The belt pulley at the top of a goods lift turns inside a head 556 mm wide, 250 mm deep and 333 mm high, closed by plates at left and right but open at front, rear and top. A beam 60 mm wide runs from plate to plate along the top's centre line, flush with their upper edges; it holds the lifting eye and the top's threads. A bar 20 mm high runs likewise across the front and another across the rear, flush with the plates' edges; they hold the threads there. Close it against hands and dust, in such a way that a fitter can open either the front or the rear without removing the lifting eye. The eye's 40 mm collar stands in the middle of the top. Threads available are M6: on front and rear 40 mm either side of the middle and 201 mm below the top, and on the top 200 mm either side of the middle and 18 mm in front of and behind the centre line. The side plates' corners have a 5 mm radius. The cover carries no load; fifty heads are built a year.

Two equal halves that meet on the centre line meet the demand for opening either side, and need only one drawing. Each is an L of 1.5 mm DC01, laser-cut, folded once and powder coated. With no load to carry, thin sheet is enough.

The half is 556 mm long, so it rests on the edges of both side plates. One leg covers half the top and the other hangs down the full 333 mm. It stops 0.5 mm short of the centre line, which leaves a 1 mm joint for cutting and folding tolerances.

A half-round notch of 44 mm diameter clears the eye's collar, so a half slides off forwards or backwards with the eye in place. Four 6.6 mm holes take the M6 screws. The fold's 2 mm inside radius lies clear of the side plates' rounded corners.

CAD program (FreeCAD, mm):

```python
"""Head cover. The front half; the rear half is the same piece, and the two meet on the beam."""

import math

import FreeCAD as App
import Part
from FreeCAD import Vector

CLEAR = {2.5: 2.9, 3: 3.4, 4: 4.5, 5: 5.5, 6: 6.6, 8: 9, 10: 11, 12: 13.5}  # clearance holes, ISO 273 medium
BEND_R = {1.5: 2, 2: 2, 2.5: 2.5, 3: 3, 4: 4, 6: 8}  # inside radius by sheet thickness
SIDES = (-1, 1)
MAST_X = 266
MAST_D = 250
MAST_Y = MAST_D / 2
HEAD_BOTTOM, HEAD_TOP, CHEEK_T, COVER_T = 4400, 4733, 12, 1.5
HEAD_X = MAST_X + CHEEK_T
BAR_Z = 4532
BEAM_SCREW = 18
COVER_SCREW_X, COVER_TOP_SCREW_X = 40, 200
Y, Z = Vector(0, 1, 0), Vector(0, 0, 1)


def folded(back, front, top, bottom, t):
    """Section of a sheet with one square bend: back, front, top and bottom bound its outside."""
    x = -HEAD_X
    inner = BEND_R[t]
    outer = inner + t
    cy, cz = front + outer, top - outer  # centre of the bend
    c = math.sqrt(0.5)

    def bend(r, start, end):
        return Part.Arc(start, Vector(x, cy - r * c, cz + r * c), end).toShape()

    a, b = Vector(x, back, top), Vector(x, cy, top)
    d, e = Vector(x, front, cz), Vector(x, front, bottom)
    f, g = Vector(x, front + t, bottom), Vector(x, front + t, cz)
    h, i = Vector(x, cy, top - t), Vector(x, back, top - t)
    return Part.Face(Part.Wire([
        Part.LineSegment(a, b).toShape(),
        bend(outer, b, d),
        Part.LineSegment(d, e).toShape(),
        Part.LineSegment(e, f).toShape(),
        Part.LineSegment(f, g).toShape(),
        bend(inner, g, h),
        Part.LineSegment(h, i).toShape(),
        Part.LineSegment(i, a).toShape(),
    ]))


def holes(points, way, d, depth):
    """Plain holes from their mouths along way."""
    return [Part.makeCylinder(d / 2, depth, Vector(*p), way) for p in points]


drop = HEAD_BOTTOM - HEAD_TOP
part = folded(-0.5, -MAST_Y - COVER_T, COVER_T, drop, COVER_T).extrude(Vector(2 * HEAD_X, 0, 0))
cuts = holes([(s * COVER_SCREW_X, -MAST_Y, BAR_Z - HEAD_TOP) for s in SIDES], -Y, CLEAR[6], COVER_T)
cuts += holes([(s * COVER_TOP_SCREW_X, -BEAM_SCREW, 0) for s in SIDES], Z, CLEAR[6], COVER_T)
cuts += holes([(0, 0, 0)], Z, 44, COVER_T)

result = part.cut(cuts)
Part.show(result)
```
